A robot car's wheel is pushed by hand onto the shaft of its gearbox. This part takes the drive from the last pinion to that wheel. Distances are along the shaft, outward from the gearbox's middle plane.

- Last pinion: 16 teeth, module 0.5, shifted +0.3, 12 mm off-axis, from 5.05 to 7.75. Reduce 2 to 1.
- Another gear on the same axis ends at 5.5.
- The case has a 5.7 mm bore from 8.2 to 10.0, which is the bearing.
- The wheel's socket starts at 10.4 and is 8.6 deep. It is 5.45 across, with two flats 3.75 apart. From 11.4 on, two ribs in it, 5.3 apart, grip the shaft's round sides and keep the wheel on.
- A hardened steel axle, 2 mm thick, runs from -13 to +13 and must be held fast.
- Loads: 0.08 N m at stall, and 30 N across the shaft at 25.35.

Make 20,000 a year for dry indoor use.

The torque must reach the flats without slipping. If the gear drove through the round axle, its 1 mm radius would have to hold 80 N by friction. So the 32-tooth gear and the wheel's shaft are a single acetal moulding, and the axle only stiffens it. At the bearing's outer end the 30 N makes 460 N mm, or 590 MPa if the steel took it alone, which hardened steel stands.

The axle presses into a 1.95 mm bore and stops on a step at 13 mm. A 1.2 mm core runs on to the tip. The two mould pins part at that step, so each draws straight out.

A 7.6 mm collar stops 0.15 mm short of the case. The journal starts at 5.6 mm and tapers by 0.05 mm. Beyond it the shaft is 5.4 mm across and 3.7 mm over its flats, with a chamfered tip for the socket. The gear's inner face is recessed 1 mm around a small thrust ring.

CAD program (CadQuery, mm):

```python
"""Output gear. One moulding with the wheel's shaft, so that the two flats carry the torque. The axle stops on the step in its bore."""

import math
import cadquery as cq

ROOT_R = 0.4
PRESS = 0.05
LEAD = 0.3  # the lead-in chamfer of bores, sockets and pegs
WHEEL_X = 56.5
SOCKET_OUT = 2.2
BOX_HALF = 9.4
PIN_D = 2
AXLE_L = 26
SHAFT_CORE_D = 1.2
SHAFT_D, SHAFT_FLATS, SHAFT_TIP = 5.4, 3.7, 18.5  # TT wheel shaft
JOURNAL_D = 5.6
JOURNAL_TAPER = 0.05
COLLAR_D = 7.6
COLLAR_Z = 8.05
MODULE, PRESSURE_ANGLE, SHIFT, WHEEL_ADDENDUM, BACKLASH, ROOT_ROUND = 0.5, 20, 0.3, 1.1, 0.08, 0.15
STAGES = [(12, 36), (12, 36), (16, 32)]  # teeth of pinion and wheel in the gearbox's spur stages; this part is the last wheel
OUTPUT_Z = (5.65, 7.9)
THRUST_D = 3.6
WEB_RECESS = (11, 1)  # diameter and depth
MOUNT_X = 32
MOUNT_T = 5
GEARBOX_X = MOUNT_X + MOUNT_T / 2 + BOX_HALF
FLATS_Z = WHEEL_X - SOCKET_OUT - GEARBOX_X


def polar(r, degrees):
    return r * math.cos(math.radians(degrees)), r * math.sin(math.radians(degrees))


def turned(points):
    """A solid of revolution about z, from its (radius, z) profile."""
    return cq.Workplane("XZ").polyline(points).close().revolve(360, (0, 0, 0), (0, 1, 0))


def flatted(d, flats, z0, z1):
    """A round shaft with two flats."""
    y = flats / 2
    x = math.sqrt((d / 2) ** 2 - y**2)
    return (
        cq.Workplane("XY", origin=(0, 0, z0))
        .moveTo(x, -y)
        .threePointArc((d / 2, 0), (x, y))
        .lineTo(-x, y)
        .threePointArc((-d / 2, 0), (-x, -y))
        .close()
        .extrude(z1 - z0)
    )


def toothed(teeth, shift, z0, z1):
    """A spur gear with a tooth on +x."""
    pitch = MODULE * teeth / 2
    base = pitch * math.cos(math.radians(PRESSURE_ANGLE))
    tip = pitch + MODULE * ((1 if shift > 0 else WHEEL_ADDENDUM) + shift)
    root = pitch - MODULE * (1.25 - shift)
    thickness = MODULE * (math.pi / 2 + 2 * shift * math.tan(math.radians(PRESSURE_ANGLE))) - BACKLASH / 2

    def unwound(r):
        return math.degrees(math.tan(math.acos(base / r)) - math.acos(base / r))

    def half(r):
        return math.degrees(thickness / 2 / pitch) + unwound(pitch) - unwound(max(r, base))

    foot = root + ROOT_ROUND
    mid = (max(foot, base) + tip) / 2 - 0.1
    outline = cq.Workplane("XY", origin=(0, 0, z0)).moveTo(*polar(foot, -half(foot)))
    for k in range(teeth):
        middle = 360 / teeth * k
        outline = (
            outline.threePointArc(polar(mid, middle - half(mid)), polar(tip, middle - half(tip)))
            .lineTo(*polar(tip, middle + half(tip)))
            .threePointArc(polar(mid, middle + half(mid)), polar(foot, middle + half(foot)))
            .tangentArcPoint(polar(foot, middle + 360 / teeth - half(foot)), relative=False)
        )
    return outline.close().extrude(z1 - z0)


start, end = OUTPUT_Z

gear = toothed(STAGES[2][1], -SHIFT, start, end)

# collar and tapered journal
journal = turned([
    (0, end),
    (COLLAR_D / 2, end),
    (COLLAR_D / 2, COLLAR_Z),
    (JOURNAL_D / 2, COLLAR_Z),
    ((JOURNAL_D - JOURNAL_TAPER) / 2, FLATS_Z),
    (0, FLATS_Z),
])

shaft = flatted(SHAFT_D, SHAFT_FLATS, FLATS_Z, SHAFT_TIP).faces(">Z").edges().chamfer(LEAD)

# recess in the web, drafted on both walls and rounded at its floor
recess_d, recess_depth = WEB_RECESS
draft = recess_depth * math.tan(math.radians(15))
recess = turned([
    (THRUST_D / 2, start),
    (recess_d / 2, start),
    (recess_d / 2 - draft, start + recess_depth),
    (THRUST_D / 2 + draft, start + recess_depth),
]).faces(">Z").edges().fillet(ROOT_R)

# stepped bore with its lead-in
bore_r = (PIN_D - PRESS) / 2
bore = turned([
    (0, start),
    (bore_r + LEAD, start),
    (bore_r, start + LEAD),
    (bore_r, AXLE_L / 2),
    (SHAFT_CORE_D / 2, AXLE_L / 2),
    (SHAFT_CORE_D / 2, SHAFT_TIP),
    (0, SHAFT_TIP),
])

result = gear.union(journal).union(shaft).cut(recess).cut(bore)
```
